A sun tracker compares two light sensors, one on each side of a flat upright face. Each needs a small shield on its inboard side, to shade it when the light comes from the far side. That makes 2,000 shields a year.

Take the sensor's centre on the face as datum. The sensor is a Ø5.6 disc tilted outward. Its inner edge is 2.2 mm inboard and 3.4 mm out from the face; its outer edge is 3.2 mm outboard and 1.9 mm out. The shield stands square to the face, with its mid-plane 5.5 mm inboard and its middle 1.5 mm above the datum. A solar panel's edge lies at least 8.5 mm inboard.

Shading should start between 15° and 20° off square and be complete by 40°. It must still work with light from 30° above square. The shield carries no load and is used indoors.

The reach follows from the shading angle. With 1.5 mm of thickness, the outboard side is 4.75 mm from the datum, 2.6 mm from the disc's inner edge. Standing 12 mm out, the tip is 8.6 mm beyond that edge, so shade starts at atan(2.6 / 8.6) = 17° and covers the disc by 38°. At 8 mm out it would start only at 29°.

The height is 14.5 mm. That reaches 3 mm below the disc and 6 mm above it, because high light throws the shadow downward. With light 30° above square and 38° aside, the shadow drops 7.4 mm on its way to the disc's far edge, which lies 8.75 mm below the shield's top.

Opaque card, 1.5 mm thick, can be glued on edge and leaves at least 2.25 mm to the panel. It is a plain rectangle with 0.5 mm corners, so a steel-rule die cuts it, and either face or end can go outward.

The model, in FreeCAD:

```python
"""Fin: the shield, lying flat. The origin is the middle of one side, not the sensor's centre; x is the way out from the face, y the way up it."""

import FreeCAD as App
import Part
from FreeCAD import Vector

BOARD_CORNER = 0.5
FIN_H = 14.5
FIN_T = 1.5
FIN_OUT = 12  # its shadow reaches the sensor when the light is 17 degrees off square

fin = Part.makeBox(FIN_OUT, FIN_H, FIN_T, Vector(-FIN_OUT / 2, -FIN_H / 2, 0))
corners = [e for e in fin.Edges if e.BoundBox.ZLength > FIN_T / 2]
fin = fin.makeFillet(BOARD_CORNER, corners)

result = fin
Part.show(result)
```
